The upper cover of a small servo closes its gearbox and carries it by four 4.5 mm holes at (±24.3, ±5) on a mounting face at z = 3.5, measured from the middle of its joint with the 40.5 x 20.2 mm body, x toward the output. It holds a 10 x 2.5 mm ball bearing at x = 11.6, lower face at z = 9.8, against 214 N sideways, with a 5.9 mm shaft passing up to a horn above z = 13.3, and two pin bushes 1.8 mm long with lower faces at z = 9.8: 4.03 mm across at x = 1.8, 3.53 mm at x = -5.85. Gears 15.2 mm (x = 11.6, up to z = 7.4), 12.3 mm (x = 1.8, up to z = 9.5), 13.9 mm (x = 1.8, up to z = 2.4) and 12 mm across (x = -5.85, up to z = 3.8) turn inside, a 1 mm deck locates by hexagonal pegs, 1.88 mm across corners, at (-2.8, ±7.6), 2 mm screws rise 5.1 mm at (±17.7, ±7.6), and a 10.4 x 13.1 mm label, 0.1 mm thick, is glued into the top at x = -5; 50,000 a year, in dry dust.

Ears, seats and screw posts in one piece at 50,000 a year call for moulding. I choose PA6-GF30 for stiffness: the bearing presses on its seat with 214/(10 x 2.1) = about 10 MPa, with the lead-ins taken off its width.

One core forms the bearing seat and both bush seats, so their distances are fixed in the tool. The bearing seat is 9.97 mm, a light press. The bushes sit 1.6 mm deep and stand 0.2 mm proud as thrust faces.

The bearing ends at z = 12.3, and the raised pad at 12.5 would leave only 0.2 mm over it. A low boss lifts the top to 13.2 and gives 0.8 mm or more over most of it, still under the horn. The shaft hole is 6.2 mm.

The main walls are 1.4 mm with 0.6 degrees of draft. Ears are 2.5 mm thick with a 0.5 mm blend at each root, and each mounting hole opens to the ear's end. Screw pilots are 1.6 mm by 8 mm deep. Round 1.8 mm holes crush the pegs' corners and so take out their play.

The part in CadQuery (millimetres):

```python
"""Top cover."""

import math
import cadquery as cq

LENGTH, WIDTH, CORNER_R = 40.5, 20.2, 0.6
OUTPUT_X = 11.6
SCREW_X, SCREW_Y = 17.7, 7.6
DRAFT = 0.6
EDGE_R = 0.3
LEAD_IN = 0.3
PRESS = 0.03
GAP = 0.05  # play between faces that turn on each other
END_PLAY = 0.2  # takes up the tolerances of the mouldings in each stack
EAR_SPAN, EAR_Z, EAR_T, EAR_R, BLEND_R = 55.8, 3.5, 2.5, 2, 0.5
MOUNT_X, MOUNT_Y, MOUNT_D, MOUNT_SLOT = 48.6, 10, 4.5, 2.7  # standard servo mounting pattern
RIB_W, RIB_L, RIB_H = 0.9, 3.8, 1.8
SHOULDER_FAR, SHOULDER_TOP, SHOULDER_NEAR, SHOULDER_X = 9.8, 11.6, 9.5, 9.3
PAD_W, PAD_Z, PAD_X, RAMP_X = 16.4, 12.5, -12.8, -17
STEP_Z, STEP_X, STEP_W = 11.3, 19.5, 16.3
BOSS_D, BOSS_TOP_D, BOSS_H = 13.2, 11.4, 0.7
NOTCH_AT, NOTCH_D, NOTCH_TOP_D = 7.2, 2.8, 4.8
LABEL_X = -5
LABEL_L = 10.4
LABEL_W = 13.1
LABEL_R = 1.2
LABEL_SINK = 0.15
SHAFT_HOLE = 6.2
WALL, SKIRT = 1.4, 0.8
POST_R, PILOT_D, PILOT_DEPTH = 2, 1.6, 8  # screw posts
ROOF_ROOM_W, ROOF_ROOM_X = 13.6, 5.4
BUSH_BOSS_D, SPINE_W, GEAR_ROOM = 6, 1, 0.22
PEG_X = -2.8
PEG_Y = 7.6
PEG_D = 1.8
PEG_BOSS_D = 3.4
PEG_HOLE_DEPTH = 8.2
MODULE_2, PINION_2, WHEEL_2 = 0.3, 12, 39
MODULE_4, PINION_4, WHEEL_4, SHIFT_4 = 0.4, 12, 37, 0.5
CENTRE_X = OUTPUT_X - MODULE_4 * (PINION_4 + WHEEL_4) / 2
SECOND_X = CENTRE_X - MODULE_2 * (PINION_2 + WHEEL_2) / 2
CENTRE_PIN_D = 2
SECOND_PIN_D = 1.5
BUSH_WALL, BUSH_L, BUSH_SEAT = 1, 1.8, 1.6  # knurled, alike at both ends; a bush stops on its seat's floor and stands proud as a thrust face
OUTPUT_GEAR_T = 3.3
PINION_1_L = 2.7
PINION_3_L = 5.6
DECK_T = 1
BUSH_PROUD = BUSH_L - BUSH_SEAT
FIRST_Z = DECK_T + BUSH_PROUD + GAP
THIRD_Z = FIRST_Z + PINION_1_L + GAP
OUTPUT_GEAR_Z = THIRD_Z + 2 * GAP
STACK_Z = THIRD_Z + PINION_3_L
CEILING_Z = STACK_Z + END_PLAY  # faces of the upper bushes and the upper bearing
UPPER_BEARING = (6, 10, 2.5)
SCREW_SPOTS = [(x, y) for x in (-SCREW_X, SCREW_X) for y in (-SCREW_Y, SCREW_Y)]


def tip_d(module, teeth, shift):
    return module * (teeth + 2 + 2 * shift)


def turned(profile):
    """A solid of revolution about z from (radius, z) corners."""
    return cq.Workplane("XZ").polyline(profile).close().revolve(360, (0, 0, 0), (0, 1, 0))


def side_block(corners, width):
    """An outline in x and z, drawn out across the case."""
    return cq.Workplane("XZ", origin=(0, width / 2, 0)).polyline(corners).close().extrude(width)


def rounded(length, width, radius):
    return cq.Sketch().rect(length, width).vertices().fillet(radius)


def shoulder_block(drop=0):
    """All that lies under the cover's gabled shoulder, lowered by drop."""
    end = LENGTH / 2
    return side_block([(-end, 0), (end, 0), (end, SHOULDER_NEAR - drop), (SHOULDER_X, SHOULDER_TOP - drop), (-end, SHOULDER_FAR - drop)], 2 * WIDTH)


def hood():
    """Ears and gabled shoulder as one, flush at the sides, with a blend at the root of each ear."""
    end, ear_top = LENGTH / 2, EAR_Z + EAR_T
    lean = lambda z: end - (z - EAR_Z) * math.tan(math.radians(DRAFT))
    body = side_block(
        [(-EAR_SPAN, EAR_Z), (EAR_SPAN, EAR_Z), (EAR_SPAN, ear_top), (lean(ear_top), ear_top), (lean(SHOULDER_NEAR), SHOULDER_NEAR), (SHOULDER_X, SHOULDER_TOP),
         (-lean(SHOULDER_FAR), SHOULDER_FAR), (-lean(ear_top), ear_top), (-EAR_SPAN, ear_top)],
        2 * WIDTH,
    )
    body = body.edges(cq.selectors.BoxSelector((-end, -1, ear_top - GAP), (end, 1, ear_top + GAP))).fillet(BLEND_R)
    body = body.intersect(
        cq.Workplane(origin=(0, 0, EAR_Z)).placeSketch(rounded(EAR_SPAN, WIDTH, EAR_R)).extrude(PAD_Z, taper=DRAFT)
    )
    # a mounting hole, open to the end of the ear
    hole_x, half_slot = MOUNT_X / 2, MOUNT_SLOT / 2
    mouth_x = hole_x + math.sqrt((MOUNT_D / 2) ** 2 - half_slot**2)
    keyhole = (
        cq.Workplane()
        .moveTo(EAR_SPAN, half_slot)
        .lineTo(mouth_x, half_slot)
        .threePointArc((hole_x - MOUNT_D / 2, 0), (mouth_x, -half_slot))
        .lineTo(EAR_SPAN, -half_slot)
        .close()
        .extrude(PAD_Z)
    )
    for y in (-MOUNT_Y / 2, MOUNT_Y / 2):
        for turn in (0, 180):
            body = body.cut(keyhole.translate((0, y, 0)).rotate((0, 0, 0), (0, 0, 1), turn))

    def is_rim(e):
        box, centre = e.BoundingBox(), e.Center()
        return box.zmin > ear_top - GAP and (
            box.ylen < WIDTH - CORNER_R or abs(centre.x) > end - 2 * GAP and centre.z > SHOULDER_NEAR - GAP
        )

    return body.edges().filter(is_rim).fillet(EDGE_R)


def top_cover_skin():
    end = LENGTH / 2
    pad = (
        cq.Workplane(origin=(0, 0, SHOULDER_NEAR))
        .moveTo(OUTPUT_X, PAD_W / 2)
        .lineTo(RAMP_X, PAD_W / 2)
        .lineTo(RAMP_X, -PAD_W / 2)
        .lineTo(OUTPUT_X, -PAD_W / 2)
        .threePointArc((OUTPUT_X + PAD_W / 2, 0), (OUTPUT_X, PAD_W / 2))
        .close()
        .extrude(PAD_Z - SHOULDER_NEAR)
        .cut(side_block([(RAMP_X, SHOULDER_FAR), (PAD_X, PAD_Z), (RAMP_X, PAD_Z)], WIDTH))
        .edges()
        .filter(lambda e: e.BoundingBox().zmax > PAD_Z - GAP and e.BoundingBox().zmin > SHOULDER_FAR - GAP)
        .fillet(EDGE_R)
    )

    boss_at = cq.Vector(OUTPUT_X, 0, PAD_Z)
    boss = cq.Workplane(obj=cq.Solid.makeCone(BOSS_D / 2, BOSS_TOP_D / 2, BOSS_H, boss_at))
    notch = cq.Workplane(obj=cq.Solid.makeCone(NOTCH_D / 2, NOTCH_TOP_D / 2, BOSS_H, boss_at + cq.Vector(NOTCH_AT, 0, 0)))
    for turn in (0, 90, 180, 270):
        boss = boss.cut(notch.rotate((OUTPUT_X, 0, 0), (OUTPUT_X, 0, 1), turn))
    boss = (
        boss.edges(">Z")
        .fillet(2 * EDGE_R)
        .union(pad)
        .edges()
        .filter(lambda e: abs(e.Center().z - PAD_Z) < GAP / 5 and (e.positionAt(0.5) - boss_at).Length < BOSS_D / 2 + GAP)
        .fillet(BLEND_R)
    )

    foot = end - 2 * GAP
    step = (
        side_block([(OUTPUT_X, SHOULDER_NEAR - WALL), (foot, SHOULDER_NEAR - WALL), (foot, SHOULDER_NEAR), (STEP_X, STEP_Z), (OUTPUT_X, STEP_Z)], STEP_W)
        .edges(cq.selectors.NearestToPointSelector((STEP_X, 0, STEP_Z)))
        .fillet(2 * EDGE_R)
        .edges()
        .filter(lambda e: e.BoundingBox().ylen < GAP and e.BoundingBox().zmin > SHOULDER_NEAR - GAP)
        .fillet(EDGE_R)
    )

    skin = (
        cq.Workplane(cq.Plane((0, 0, EAR_Z), (1, 0, 0), (0, 0, -1)))
        .placeSketch(rounded(LENGTH, WIDTH, CORNER_R))
        .extrude(EAR_Z, taper=DRAFT)
        .union(hood())
        .union(step)
        .union(boss)
    )
    for way in (-1, 1):
        rib = side_block([(way * (end - WALL), EAR_Z + EAR_T - EDGE_R * 2), (way * (end + RIB_L + WALL), EAR_Z + EAR_T - EDGE_R * 2), (way * (end - WALL), EAR_Z + EAR_T + RIB_H * (1 + WALL / RIB_L))], RIB_W)
        skin = skin.union(rib.edges("not(|X or |Y or |Z)").fillet(RIB_W / 2 - GAP))
    label = (
        cq.Workplane(origin=(LABEL_X, 0, PAD_Z - LABEL_SINK))
        .placeSketch(rounded(LABEL_L + EDGE_R, LABEL_W + EDGE_R, LABEL_R))
        .extrude(LABEL_SINK)
    )
    return skin.cut(label)


def plan(inset, post_r):
    """The case's outline moved in by inset, less the four corner posts."""
    post_x, post_y = SCREW_X - post_r, SCREW_Y - post_r
    return (
        cq.Sketch()
        .rect(LENGTH - 2 * inset, WIDTH - 2 * inset)
        .rarray(LENGTH, WIDTH, 2, 2)
        .rect(LENGTH - 2 * post_x, WIDTH - 2 * post_y, mode="s")
        .reset()
        .vertices(cq.selectors.BoxSelector((-post_x - GAP, -post_y - GAP, -1), (post_x + GAP, post_y + GAP, 1)))
        .fillet(post_r)
        .reset()
    )


def top_cover_room():
    roof_z, seat_z, boss_z = PAD_Z - WALL, CEILING_Z + UPPER_BEARING[2], CEILING_Z + BUSH_PROUD
    gear_top, gear_room = OUTPUT_GEAR_Z + OUTPUT_GEAR_T, tip_d(MODULE_4, WHEEL_4, -SHIFT_4) / 2 + GEAR_ROOM
    slope = math.tan(math.radians(DRAFT))
    room = (
        cq.Workplane()
        .placeSketch(plan(WALL, POST_R))
        .extrude(PAD_Z, taper=DRAFT)
        .intersect(shoulder_block(WALL))
        .union(side_block([(RAMP_X + WALL, SHOULDER_FAR - 2 * WALL), (ROOF_ROOM_X, SHOULDER_FAR - 2 * WALL), (ROOF_ROOM_X, roof_z), (PAD_X + WALL / 2, roof_z), (RAMP_X + WALL, SHOULDER_FAR - WALL / 2)], ROOF_ROOM_W))
        .union(cq.Workplane().placeSketch(plan(SKIRT, POST_R)).extrude(DECK_T))  # rebate for the deck
        .union(cq.Workplane(obj=cq.Solid.makeCone(gear_room, gear_room - slope * (gear_top + LEAD_IN), gear_top + LEAD_IN, cq.Vector(OUTPUT_X, 0, 0))))
    )
    # the bearing's housing comes down to one level
    room = room.cut(
        cq.Workplane(origin=(ROOF_ROOM_X, 0, CEILING_Z)).box(LENGTH, WIDTH, PAD_Z, centered=(False, True, False))
    )
    room = room.union(
        cq.Workplane(origin=(OUTPUT_X, 0, gear_top)).circle(UPPER_BEARING[1] / 2 + 2 * LEAD_IN).extrude(CEILING_Z - gear_top)
    )
    # bosses for the bushes, on a spine
    boss_r = BUSH_BOSS_D / 2
    room = (
        room.cut(cq.Workplane(origin=(SECOND_X, 0, boss_z)).circle(boss_r).extrude(PAD_Z))
        .cut(cq.Workplane(origin=(SECOND_X, 0, boss_z)).box(CENTRE_X - SECOND_X, SPINE_W, PAD_Z, centered=(False, True, False)))
        .cut(
            cq.Workplane(origin=(0, 0, boss_z))
            .moveTo(OUTPUT_X, boss_r)
            .lineTo(CENTRE_X, boss_r)
            .threePointArc((CENTRE_X - boss_r, 0), (CENTRE_X, -boss_r))
            .lineTo(OUTPUT_X, -boss_r)
            .close()
            .extrude(PAD_Z)
        )
    )
    for x, pin_d in ((SECOND_X, SECOND_PIN_D), (CENTRE_X, CENTRE_PIN_D)):
        room = room.union(seat(pin_d + 2 * BUSH_WALL, BUSH_SEAT).translate((x, 0, boss_z)))
    room = room.union(seat(UPPER_BEARING[1] - PRESS, UPPER_BEARING[2]).translate((OUTPUT_X, 0, CEILING_Z)))
    room = room.union(
        cq.Workplane(origin=(OUTPUT_X, 0, seat_z)).circle((UPPER_BEARING[0] + UPPER_BEARING[1]) / 4).extrude(2 * GAP)  # clear of the inner ring
    )
    for y in (-PEG_Y, PEG_Y):
        peg_boss = cq.Solid.makeCone(PEG_BOSS_D / 2, PEG_BOSS_D / 2 + slope * PAD_Z, PAD_Z, cq.Vector(PEG_X, y, DECK_T))
        room = room.cut(cq.Workplane(obj=peg_boss)).union(seat(PEG_D, PEG_HOLE_DEPTH).translate((PEG_X, y, DECK_T)))
    for x, y in SCREW_SPOTS:
        room = room.union(seat(PILOT_D, PILOT_DEPTH).translate((x, y, 0)))
    return room


def seat(d, depth):
    """A blind hole from z = 0 up, with a lead-in at its mouth."""
    lead = min(LEAD_IN, d / 5)
    return turned([(0, 0), (d / 2 + lead, 0), (d / 2, lead), (d / 2, depth), (0, depth)])


result = (
    top_cover_skin()
    .cut(top_cover_room())
    .cut(cq.Workplane(origin=(OUTPUT_X, 0, CEILING_Z)).circle(SHAFT_HOLE / 2).extrude(PAD_Z))
)
```
